The block joins a magnetic gripper to its bracket. Datum: actuator axis at the block's underside; nose toward -y.

- Under it: a plate 31.12 wide, y = 25 to -92.5. Gear bushes: 14 outside, flange 20, at y = 0; 8 outside, flange 12, at y = -25, -50, -75. Flanges are 1 thick, 0.25 proud. M3 screw heads seat at z = 6.25: x = ±10.5, y = -12.5, -37.5, -62.5. Dowels of 2.5: (13.2, -9.2), (-13.2, -59.2).
- On top, z = 22: actuator, 50 diameter, with a 20 x 4 centring collar. M5 screws, 11.5 deep, at radius 21.5: 30°, 150°, 270°.
- Brackets, both sides (y = -20, z = 11.95) and rear (y = 27, z = 12): M8 between bushes 30 apart, 9 outside, 9.4 long, set 0.5 under the face.
- Nose: two M6, 22 apart, z = 6.

Pull: 818 N at y = -37.5. Side faces 50 apart; block at 75 °C; 400 yearly.

Every neighbour locates on this block, so it is milled from solid 6061-T6, which keeps the weight on the robot's arm low. Bush seats and dowel holes share the first set-up; each bracket face then gets its own.

The rear body is 72 x 50 x 22. Ahead of it the nose drops to 12 high and 31.12 wide, enough for the M6 threads.

Mounting on the rear face is the worst case. The pull acts 64.5 ahead of the M8, which sits 10 above the lower bearing edge: 818 x 64.5/10 = 5.3 kN. With 13 of thread, half the thread cylinder is 163 mm², so the aluminium sees about 32 MPa in shear.

Bores 9.9 deep set the dowel bushes 0.5 under the faces. A bore of 20, sunk 6, takes the collar with 2 to spare. Gear-bush seats have 1 mm chamfers for the bend under the flanges. Counterbores of 6 take the M3 heads. The outside is painted; the bracket faces are masked and stay bare.

The model, in build123d:

```python
"""Mounting block."""

import math
from build123d import *

LEAD = 0.3  # lead-in chamfer of bores and shaft ends
MOUTH = 0.2  # chamfer of tapped holes and thin-walled bores
PIN_FIT = 0.02  # an m6 pin's hole is reamed so much under size to grip it, or over size to slip on
TAP_DRILL = {3: 2.5, 4: 3.3, 5: 4.2, 6: 5.0, 8: 6.8}
CLEARANCE = {3: 3.4, 4: 4.3, 5: 5.3}  # ISO 273
PITCH = 25
ROW = [(0, -PITCH * k) for k in range(4)]
MIDDLE = -1.5 * PITCH
BODY_W = 31.12
STACK_SCREW_X = 10.5
STACK_SCREWS = [(side * STACK_SCREW_X, MIDDLE + k * PITCH) for k in (1, 0, -1) for side in (-1, 1)]
STACK_DOWEL_D = 2.5
STACK_DOWELS = [(13.2, -9.2), (-13.2, -59.2)]  # unevenly spaced, so the plate goes on one way
BLOCK_DOWEL_DEPTH = 4
COUNTERBORE_D = 6
PLATE_L = 117.5
PLATE_REAR = 25
CORNER = 2
NOSE_Y = PLATE_REAR - PLATE_L
FLANGE_SINK = 0.75
GEAR_BUSH, BOSS_BUSH = (6, 8, 4, 12), (12, 14, 7, 20)
BUSH_WALL = 1  # also the radius under the flange, and the chamfer of the seat that clears it
FLANGE_ROOM, BUSH_HOLE_DEPTH = 0.5, 5
BLOCK_W, BLOCK_L, BLOCK_H, BLOCK_REAR, NOSE_H, BLOCK_BEVEL = 50, 72, 22, 27, 12, 2
NAAMS_PITCH, NAAMS_SIDE_Y, NAAMS_SIDE_Z, NAAMS_SIDE_TAP = 15, BLOCK_REAR - 47, 11.95, (8, 12.5, 15.75)
NAAMS_REAR_Z, NAAMS_REAR_TAP = 12, (8, 13, 15.75)
NAAMS_HOLE_DEPTH, NAAMS_MOUTH = 9.9, 0.5
DOWEL_BUSH_D = 9
NOSE_HOLE_SPAN, NOSE_HOLE_Z, NOSE_TAP = 22, 6, (6, 8, 11)
STACK_SEAT_Z, COLLAR_D, PILOT_DEPTH, ACTUATOR_TAP = 6.25, 20, 6, (5, 13, 14.5)
BOLT_R = 21.5
CAP_SCREW_ANGLES = (270, 30, 150)
UP = (Align.CENTER, Align.CENTER, Align.MIN)
DOWN = (Align.CENTER, Align.CENTER, Align.MAX)


def polar(radius, angles):
    return [(radius * math.cos(math.radians(a)), radius * math.sin(math.radians(a))) for a in angles]


def mouths(points, normal):
    """Places for holes that enter a face with this outward normal."""
    return [Plane(origin=p, z_dir=normal).location for p in points]


def on_top(points, z):
    return mouths([(x, y, z) for x, y in points], (0, 0, 1))


def underneath(points, z=0):
    return mouths([(x, y, z) for x, y in points], (0, 0, -1))


def seat(d, depth, lead=LEAD):
    """A hole with a lead-in chamfer, at the current places."""
    Hole(d / 2, depth)
    Cone(d / 2, d / 2 + lead, lead, align=DOWN, mode=Mode.SUBTRACT)


def tapped(size, thread, drilled, lead=MOUTH):
    """A blind tapped hole with a chamfered mouth, at the current places."""
    seat(size, thread, lead)
    Hole(TAP_DRILL[size] / 2, drilled)


NOSE_HOLES = [(k * NOSE_HOLE_SPAN / 2, NOSE_Y, NOSE_HOLE_Z) for k in (-1, 1)]
NAAMS_FACES = [  # outward normal, the two dowel holes, the tapped hole and its tap
    *[((side, 0, 0), [(side * BLOCK_W / 2, NAAMS_SIDE_Y + k * NAAMS_PITCH, NAAMS_SIDE_Z) for k in (1, -1)], (side * BLOCK_W / 2, NAAMS_SIDE_Y, NAAMS_SIDE_Z), NAAMS_SIDE_TAP) for side in (-1, 1)],
    ((0, 1, 0), [(k * NAAMS_PITCH, BLOCK_REAR, NAAMS_REAR_Z) for k in (-1, 1)], (0, BLOCK_REAR, NAAMS_REAR_Z), NAAMS_REAR_TAP),
]
CAP_SCREWS = polar(BOLT_R, CAP_SCREW_ANGLES)


def plate_outline():
    with BuildSketch() as outline:
        with Locations((0, PLATE_REAR - PLATE_L / 2)):
            RectangleRounded(BODY_W, PLATE_L, CORNER)
    return outline.sketch


with BuildPart() as block:
    with Locations((0, BLOCK_REAR - BLOCK_L / 2)):
        Box(BLOCK_W, BLOCK_L, BLOCK_H, align=UP)
    chamfer(block.edges().group_by(Axis.Z)[0], BLOCK_BEVEL)
    extrude(plate_outline(), NOSE_H)
    with Locations(on_top(ROW[:1], BLOCK_H)):
        seat(COLLAR_D, PILOT_DEPTH)
    for points, (_, outside, _, flange), depth in ((ROW[:1], BOSS_BUSH, BLOCK_H - PILOT_DEPTH), (ROW[1:], GEAR_BUSH, BUSH_HOLE_DEPTH)):
        with Locations(underneath(points)):
            Hole((flange + FLANGE_ROOM) / 2, FLANGE_SINK)
        with Locations(underneath(points, FLANGE_SINK)):
            seat(outside, depth - FLANGE_SINK, BUSH_WALL)
    for points, top in ((STACK_SCREWS[:4], BLOCK_H), (STACK_SCREWS[4:], NOSE_H)):
        with Locations(on_top(points, top)):
            seat(COUNTERBORE_D, top - STACK_SEAT_Z)
            Hole(CLEARANCE[3] / 2)
    with Locations(underneath(STACK_DOWELS)):
        seat(STACK_DOWEL_D - PIN_FIT, BLOCK_DOWEL_DEPTH)
    with Locations(on_top(CAP_SCREWS, BLOCK_H)):
        tapped(*ACTUATOR_TAP)
    for normal, dowels, screw, tap in NAAMS_FACES:
        with Locations(mouths(dowels, normal)):
            seat(DOWEL_BUSH_D, NAAMS_HOLE_DEPTH)
        with Locations(mouths([screw], normal)):
            tapped(*tap, NAAMS_MOUTH)
    with Locations(mouths(NOSE_HOLES, (0, -1, 0))):
        tapped(*NOSE_TAP)

result = block.part
```
